We need the thumb button that switches a fishing reel's line alarm on and off.

Take the outer face of the reel's end wall as datum. The wall is 3 mm thick, with a slot 3.1 mm wide and 5.1 mm long. The button slides 2 mm along it. Outside, it runs in a recess 14 mm wide. Inside, it carries a pawl 4 mm thick with a 3.2 mm hole, lying 0.05 mm off the wall. The pawl must swing freely on the button and stay on it. The spool's flange turns 11.7 mm in from the datum with the drag off.

Sliding takes 2 to 4 N with a wet thumb. The slot should stay covered in both positions to keep grit out. Salt spray; 1,200 a year.

The button is both a slider and the pawl's pivot, so I make it in one piece: 316 stainless steel, turned from 10 mm bar. 303 machines more cleanly, but its sulphur makes it pit in salt spray.

The base is 9.6 mm across. With the button at one end, the slot's far end is 3.55 mm from its centre, so the base still covers it by 1.25 mm. Above the base the side curves in to a 7 mm post, 3.8 mm high in all, which gives the thumb a side to push on. The top edge is rounded by 1 mm.

A 3 mm stem runs through slot and pawl with 0.1 and 0.2 mm of play. A bought E-clip holds the pawl. Its groove starts at 7.25 mm, 0.2 mm beyond the pawl, so the pawl isn't pinched. The stem ends at 8.65 mm, well short of the spool.

CAD program (CadQuery, mm):

```python
"""Clicker button."""

import cadquery as cq

END = -54
FLOOR = -51
CLICKER_T = 4
CLICKER_H = 3.8
CLICKER_CLIP = FLOOR - END + CLICKER_T + 0.25

button = (
    cq.Workplane("XZ")
    .moveTo(0, 0)
    .lineTo(4.8, 0)
    .lineTo(4.8, -0.4)
    .radiusArc((3.6, -2), -2.5)
    .lineTo(3.4, -CLICKER_H)
    .lineTo(0, -CLICKER_H)
    .close()
    .revolve(360, (0, 0, 0), (0, 1, 0))
    .faces("<Z")
    .edges()
    .fillet(1)
)
rod = cq.Workplane("XY").circle(3 / 2).extrude(CLICKER_CLIP + 1.4)
groove = (  # E-clip
    cq.Workplane("XY", origin=(0, 0, CLICKER_CLIP))
    .circle(3)
    .circle(2.3 / 2)
    .extrude(0.65)
)

result = button.union(rod).cut(groove)
```
